Design the wall that carries the motor in the tail cone of a pusher aircraft. Datum: the thrust axis and the wall's rear face.

The cone is thin plastic. Its inside is nearly round, 53.5 to 55.5 mm in radius at the datum face, and on average 1 mm larger 6 mm further forward. An aluminium motor mount lies on the rear face. It has a 60 mm disc, four diagonal arms 14 mm wide with M4 clearance holes on an 84 mm circle, and a 28 mm central hole for the motor leads. Two narrower arms run level to each side. Four M4 cap screws on a 44 mm circle hold the motor to the disc from the front, and their heads, 7 mm wide and 4 mm high, stand out of the disc's front face.

The motor's cooling air comes from ahead and must pass outside the disc, between the arms. Thrust is about 120 N forward and peak torque 4 N m. Motor and propeller weigh 1.1 kg, centred 55 mm behind the face, and see 5 g on landing. The mount must come off from behind, with no access to the front. 60 a year.

Thrust pushes the mount against the wall, so the wall mainly has to spread load into the thin cone. I laser-cut it from 6 mm plywood: light, cheap, and thick enough to give a broad glue edge. Round the rim that is about 2,000 mm², so 120 N is only 0.06 MPa. The edge is cut square and the cone widens forward, so the gap grows from 0.1 mm at the rear face to about 1 mm at the front, and to 1.7 mm at the top. Thickened epoxy must fill it, or only the rearmost part of the edge holds.

Four 5.6 mm holes on the 84 mm circle take M4 tee nuts from the front. They stay captive, so the mount unscrews from behind. About 9 mm of wood remains outside each hole. The overhung mass gives 3 N m at 5 g. Across the 59 mm between screw rows that is 50 N, or 25 N a screw.

A 56 mm central hole passes the leads with room to spare. It also takes the heads of the motor's screws, which reach 25.5 mm from the axis and so clear it by 2.5 mm, and the mount's disc still bears on its rim. Four slots, 30 × 12 mm and centred 40 mm from the axis, lie between the diagonal arms and let the air through. The rim outside them stays whole.

The model, in build123d:

```python
"""Motor bulkhead.

x points to the aircraft's left, y up and z forward. The thrust axis stands at x = 0, y = -34, and the rear face at z = -3.
The hull's table, functions and names keep the aircraft's axes: y aft from the nose tip, z up.
"""

import math
from functools import cache
from build123d import *

BOND = 0.12  # glue line
PLY = 3
TEE_NUT_HOLE = 5.6
HULL = [
    (0, 12, -46, -70, -58, 2.0, 2.0),
    (100, 46, 7, -90, -46, 2.1, 2.3),
    (190, 70, 49, -97, -30, 2.4, 2.7),
    (270, 86, 76, -100, -9, 2.6, 3.0),
    (330, 95, 92, -101, 0, 2.7, 3.3),
    (500, 105, 121, -103, 0, 2.9, 4.4),
    (630, 105, 135, -104, 0, 3.0, 5.6),
    (850, 105, 142, -105, 0, 3.0, 7.0),
    (1100, 105, 142, -105, 0, 3.0, 7.0),
    (1450, 105, 141, -105, 0, 3.0, 7.0),
    (1790, 105, 131, -105, 0, 3.0, 7.0),
    (1835, 105, 129, -105, 0, 3.0, 7.0),
    (1925, 105, 125, -105, -34, 3.1, 5.4),
    (2100, 102, 106, -104, -34, 2.8, 4.4),
    (2300, 86, 69, -99, -34, 2.4, 3.0),
    (2485, 54, 20, -88, -34, 2.0, 2.0),
]
NOSE_DOME = 22
DRAFT = 1.5
HULL_SKIN = 1.1
SPINE_SEAM = 1095
COVER_LIP_RUN = 350
THRUST_Z = -34
PROP_Y = 2584
PROP_HUB = (36, 16)
MOTOR_LENGTH = 68
MOUNT_PCD = 84
MOUNT = 5
BULKHEAD = 6
DRIVER_LENGTH = 28
DRIVER_Y = PROP_Y - PROP_HUB[1] / 2 - DRIVER_LENGTH
MOTOR_Y = DRIVER_Y - MOTOR_LENGTH


def tan(degrees):
    return math.tan(math.radians(degrees))


def steps(first, last, count):
    return [first + (last - first) * k / count for k in range(count + 1)]


def spline(points):
    return Edge.make_spline([Vector(p) for p in points], parameters=list(range(len(points))))


def loop(*runs):
    """A closed outline of splines, joined by straight lines where their ends lie apart."""
    edges = []
    for run, following in zip(runs, (*runs[1:], runs[0])):
        edges.append(spline(run))
        if (Vector(run[-1]) - Vector(following[0])).length > 1e-6:
            edges.append(Edge.make_line(run[-1], following[0]))
    return Wire(edges)


def faired(rows, at):
    """The row at a station, on curves that pass through the given rows and never overshoot them."""
    rates = [[(v - u) / (b[0] - a[0]) for u, v in zip(a, b)] for a, b in zip(rows, rows[1:])]
    k = max([0, *(i for i, row in enumerate(rows[:-1]) if row[0] <= at)])
    slope = lambda i: [2 * p * q / (p + q) if p * q > 0 else 0 for p, q in zip(rates[max(i - 1, 0)], rates[min(i, len(rates) - 1)])]
    h = rows[k + 1][0] - rows[k][0]
    t = (at - rows[k][0]) / h
    return [(1 + 2 * t) * (1 - t) ** 2 * a + t * (1 - t) ** 2 * h * p + t * t * (3 - 2 * t) * b + t * t * (t - 1) * h * q
            for a, b, p, q in zip(rows[k], rows[k + 1], slope(k), slope(k + 1))][1:]


hull_row = cache(lambda y: faired(HULL, y))


def hull_surface(y, angle, side=1, lip=0):
    """A point on the upper (1) or lower (-1) half; the angle runs from the left edge (0) to the right (180)."""
    half, top, bottom, mid, *fullness = hull_row(y)
    dome = math.sqrt(1 - max(1 - y / NOSE_DOME, 0) ** 2)
    high = (top + lip * max(1 - (y - SPINE_SEAM) / COVER_LIP_RUN, 0) ** 2 if side > 0 else bottom) - mid
    n, c, s = fullness[side < 0], math.cos(math.radians(angle)), math.sin(math.radians(angle))
    r = (abs(c) ** n + abs(s) ** n) ** (-1 / n)
    return Vector((half - tan(DRAFT) * abs(high) * r * s) * r * c * dome, y, mid + high * r * s * dome)


def hull_normal(y, angle, side=1, lip=0):
    around = hull_surface(y, angle + 0.05, side, lip) - hull_surface(y, angle - 0.05, side, lip)
    along = hull_surface(y + 0.02, angle, side, lip) - hull_surface(y - 0.02, angle, side, lip)
    return along.cross(around).normalized() * side


def hull_point(y, angle, side=1, inset=0, lip=0):
    """The same point on a surface that lies inset under the skin's outside."""
    point, n = hull_surface(y, angle, side, lip), hull_normal(y, angle, side, lip)
    across = Vector(n.X, 0, n.Z if 0 < angle < 180 else 0)
    return point - across * (inset / across.length ** 2)


def hull_arch(y, side, inset=0, lip=0):
    return [hull_point(y, angle, side, inset, lip) for angle in steps(0, 180, 24)]


SEAT = HULL_SKIN + BOND
CUT = Mode.SUBTRACT


def plate(sketch, thickness=PLY):
    with BuildPart() as part:
        extrude(sketch, thickness / 2, dir=(0, 0, 1), both=True)
    return part.part


def hull_outline(y, below, above):
    return Face(loop(*([(p.X, p.Z) for p in hull_arch(y, side, inset)][::side] for side, inset in ((1, above), (-1, below)))))


with BuildSketch() as wall:
    add(hull_outline(MOTOR_Y - MOUNT, SEAT, SEAT))
    with Locations((0, THRUST_Z)):
        Circle(28, mode=CUT)
        with PolarLocations(MOUNT_PCD / 2, 4, 45):
            Circle(TEE_NUT_HOLE / 2, mode=CUT)
        with PolarLocations(40, 4):
            SlotOverall(30, 12, rotation=90, mode=CUT)

result = plate(wall.sketch, BULKHEAD)
```
